When a technician unlatches an SFP+ module, something must push it out far enough that it cannot latch again. One part does this for two bays, centred on y ±7.75 in a shielded cage. With x from the mouth and z up, the cage's back wall has its inner face at x 48.55, its sides are at y ±14.75 and its roof at z 9.2. A module's back stands at x 47.35 when latched, 47.5 when pushed home, and 47.7 for the longest. Connectors 11.2 wide fill each bay up to z 5.4 and back to x 47.7, so only the module's upper part can be reached. A partition between the bays ends at x 48.25 and offers a ledge at z 0.85. The push on a latched module should be 11.5 to 22 N, against 4 to 8 N of drag. The part stays in air up to 55 °C, and 20,000 are wanted a year.

There is only about 1 mm between module and wall, so the spring must be thin and highly stressed. Stainless 301 strip in the 1700 MPa spring temper, 0.25 thick, is stamped with the arms bending across the rolling direction.

A flat base 29.4 wide rests on the ledge and passes behind the connectors. At each bay a stem 1 wide rises to two arms. They lean forward 19.5° from knees that rock on the back wall, and their tips reach x 46.6. A home module thus bends them about 0.90.

The arms taper from 4.65 to 0.8 wide, and their lower edge climbs over the connector. At an estimated 19.4 N a pair, the stress is 9.7 x 5.1 / 0.048 = 1030 MPa at the knee and stays near 900 over much of the arm. The longest module bends the arms 1.10, which makes 1030 x 1.10 / 0.90 = 1260 MPa. The chosen temper yields at about 1400; full-hard 301, at 965, would take a set. Knees are bent at four thicknesses.

A nominal latched module gets about 16.2 N. The shortest, latched at x 47.15, gets about 11.9 N and the longest, latched at x 47.55, about 20.5 N, both in the range. The push falls by about 21.5 N per mm, so a drag of 8 N stops the shortest after 3.9 / 21.5 = 0.18 mm. A latched module's post bears on the edge of the latch, so the latch then comes up against the end of the post and overlaps it by that 0.18 mm. This is the tightest case.

The lean decides this. At 18° the tips would stand 0.13 further back, and the shortest module would get about 9.2 N, which is 2.3 N under the range and only just above the drag. A drag of 8 N would stop it after 0.06 mm, and it might latch again. More stiffness alone is no cure: with 11.5 N on the shortest module, the longest would then get 11.5 x 0.83 / 0.43 = 22.2 N, over the range.

The part in CadQuery (millimetres):

```python
"""Kick-out spring. A strip behind the connectors with two tapered arms for each bay, which rock on their knees against the rear wall.

x runs from the middle of the strip's thickness, 48.425 behind the cage's mouth; y and z are the cage's own."""

from math import cos, radians, sin, tan
import cadquery as cq

BAY_W = 14
BAY_PITCH = 15.5
STRIP_T = 0.25
BAYS = (-BAY_PITCH / 2, BAY_PITCH / 2)
CAGE_W = BAY_PITCH + BAY_W + 2 * STRIP_T
PLAY = 0.05
KICK_T, KICK_KNEE, KICK_L, KICK_ANGLE, KICK_TIP = 0.25, 1.4, 5.1, 19.5, 0.45
KICK_TAPER = [(0.3, 4.3, 8.95), (1, 5, 8.95), (4.6, 7.3, 8.1)]  # along the arm: its lower and upper edge; clears the connector
KICK_BASE_Z, KICK_BASE_H, KICK_STEM = 0.9, 2.2, 1


def strip(points, t, r, low, high):
    """A strip t thick from low to high, along a middle line with two opposite bends, left then right, of inside radius r."""
    (x0, y0), (x1, y1), (x2, y2), (x3, y3) = points
    h = t / 2
    m = h * tan(radians(KICK_ANGLE) / 2)  # mitre of the corners
    left = [(x1 - h, y1 - m), (x2 - h, y2 - m)]
    right = [(x1 + h, y1 + m), (x2 + h, y2 + m)]
    body = (
        cq.Workplane("XY", origin=(0, 0, low))
        .polyline([(x0 - h, y0), *left, (x3 - h, y3), (x3 + h, y3), *right[::-1], (x0 + h, y0)])
        .close()
        .extrude(high - low)
    )
    for (px, py), radius in zip(left + right, (r, r + t, r + t, r)):
        corner = cq.selectors.NearestToPointSelector((px, py, (low + high) / 2))
        body = body.edges(corner).fillet(radius)
    return body


t, lean, edge = KICK_T, radians(KICK_ANGLE), CAGE_W / 2 - STRIP_T - PLAY
x, y, (_, low, high) = -KICK_L * sin(lean), KICK_KNEE + KICK_L * cos(lean), KICK_TAPER[0]
taper = [*KICK_TAPER, (2 * KICK_L, *KICK_TAPER[-1][1:])]

arm = strip([(0, 0), (0, KICK_KNEE), (x, y), (x, y + KICK_TIP)], t, 4 * t, low, high)
waste = (
    cq.Workplane(cq.Plane((0, KICK_KNEE, 0), (-sin(lean), cos(lean), 0), (cos(lean), sin(lean), 0)))
    .polyline([(2 * KICK_L, low), *[(s, z) for s, z, _ in taper[::-1]]])
    .close()
    .polyline([*[(s, z) for s, _, z in taper[1:]], (2 * KICK_L, high)])
    .close()
    .extrude(1, both=True)
)
arms = arm.cut(waste).mirror("XZ", union=True)

spring = (
    cq.Workplane("XY", origin=(0, 0, KICK_BASE_Z))
    .box(t, 2 * edge, KICK_BASE_H, centered=(True, True, False))
    .pushPoints([(0, y) for y in BAYS])
    .box(t, KICK_STEM, low - KICK_BASE_Z, centered=(True, True, False))
)
for y in BAYS:
    spring = spring.union(arms.translate((0, y, 0)))

result = spring
```
